Some customers hang our magnet gripper from a pipe boom. Design the piece that joins the two.

The pipe has a 3/8-18 NPT male end, which enters 6.1 mm by hand and up to 10.3 mm with the wrench. The gripper's top is a flat aluminium face with an M8 thread on the axis, 12.1 mm deep, with a 9 mm mouth. Screw heads on that face begin 14.5 mm from the axis and must stay within reach.

The fitter tightens the adapter on the gripper to 8 N m with an ordinary spanner. In use it carries a pull of 727 N, and a side load of 157 N acts 84.2 mm below the gripper's top. It must be light, since it counts toward the robot's payload, and must stand an oily press shop. One goes with each gripper, so 1,500 a year.

Side load matters more than pull: 157 N x 84.2 mm = 13.2 N m at the joint. The stud alone couldn't bear that, so a broad shoulder has to stay clamped. At 8 N m the stud pulls with about 8 / (0.2 x 0.008) = 5,000 N. The 727 N pull leaves about 4,270 N of it on the shoulder. Over the shoulder's 10.5 mm half width that resists tipping right over with 45 N m, but the edge starts to lift much sooner. In the worst direction, toward a corner of the flats, the clamped face has a section modulus of 1,130 mm³ and an area of 365 mm², so it stays shut up to 4,270 x 1,130 / 365 = 13.2 N m. That only equals the load, so the full 8 N m matters: a slacker stud lets the edge lift and bends at every side load.

The stud's relief, 6.2 mm across, then carries 166 MPa of tension plus torsion. That is too near the yield of 6061, so the part is 7075, turned from bar and anodised black.

The body is 25 mm across, which leaves the screw heads free, and has flats 21 mm apart for the spanner. The stud is 10 mm long and ends short of the thread's floor.

The taper socket is cut on the lathe, 13.5 mm deep with a 2 mm relief. Its 11.5 mm of thread takes the pipe's 10.3 mm, and 3.5 mm of metal remains below it.

The part in build123d (millimetres):

```python
"""Adapter. Hangs the gripper from a pipe boom, in place of a suction cup.

The stud points down and its tip is at z = 0; the shoulder meets the gripper's top at z = 10."""

import math
from build123d import *

MOUNT_THREAD = 8
ADAPTER_D, ADAPTER_H, ADAPTER_FLATS, ADAPTER_EDGE, STUD_L = 25, 17, 21, 0.5, 10
STUD_TIP = 0.8
STUD_RELIEF = (6.2, 2)
SOCKET_THREAD = 16.95
SOCKET_TAPER = 1 / 16
SOCKET_MOUTH = 18
SOCKET_DEPTH, SOCKET_RELIEF = 13.5, (16.8, 2)  # leaves 11.5 of thread; a pipe goes in 6.1 by hand and 10.3 with the wrench
UP = (Align.CENTER, Align.CENTER, Align.MIN)
DOWN = (Align.CENTER, Align.CENTER, Align.MAX)


def contour(side, *corners):
    """(r, z) points of a turned outside (side 1) or bore (-1), bottom to top. A corner is (diameter, z),
    then its chamfer if it has one: one size, or across and along."""
    ends = [(corners[0][0] - side, corners[0][1]), *corners, (corners[-1][0] - side, corners[-1][1])]
    points = []
    for before, (d, z, *size), after in zip(ends, corners, ends[2:]):
        if not size:
            points.append((d / 2, z))
            continue
        for other in (before, after):
            if other[1] == z:
                points.append((d / 2 + math.copysign(size[0], other[0] - d), z))
            else:
                points.append((d / 2, z + math.copysign(size[-1], other[1] - z)))
    return points


def turned(outside, bore=None):
    """The half section between an outside and its bore, to be revolved about z."""
    bore = bore or [(0, outside[0][1]), (0, outside[-1][1])]
    with BuildSketch(Plane.XZ) as section:
        Polygon(*outside, *reversed(bore), align=None)
    return section.sketch


def countersink(mouth):
    Cone(0, mouth / 2, mouth / 2, align=DOWN, mode=Mode.SUBTRACT)


def grooved(d, width, z):
    """A groove round the outside, with its floor on the diameter d and its middle at z."""
    with BuildSketch(Plane.XZ) as section:
        with Locations((d / 2, z)):
            Rectangle(d / 2, width, align=(Align.MIN, Align.CENTER))
    return section.sketch


ADAPTER_TOP = STUD_L + ADAPTER_H
ADAPTER_OUTSIDE = contour(1, (MOUNT_THREAD, 0, STUD_TIP), (MOUNT_THREAD, STUD_L), (ADAPTER_D, STUD_L, ADAPTER_EDGE), (ADAPTER_D, ADAPTER_TOP, ADAPTER_EDGE))

with BuildPart() as adapter:
    revolve(turned(ADAPTER_OUTSIDE), Axis.Z)
    revolve(grooved(*STUD_RELIEF, STUD_L - STUD_RELIEF[1] / 2), Axis.Z, mode=Mode.SUBTRACT)
    with Locations((0, 0, ADAPTER_TOP)):
        Cone((SOCKET_THREAD - SOCKET_TAPER * SOCKET_DEPTH) / 2, SOCKET_THREAD / 2, SOCKET_DEPTH, align=DOWN, mode=Mode.SUBTRACT)
        countersink(SOCKET_MOUTH)
        with Locations((0, 0, -SOCKET_DEPTH)):
            Cylinder(SOCKET_RELIEF[0] / 2, SOCKET_RELIEF[1], align=UP, mode=Mode.SUBTRACT)
    Box(ADAPTER_FLATS, 2 * ADAPTER_D, ADAPTER_TOP, align=UP, mode=Mode.INTERSECT)

result = adapter.part
```
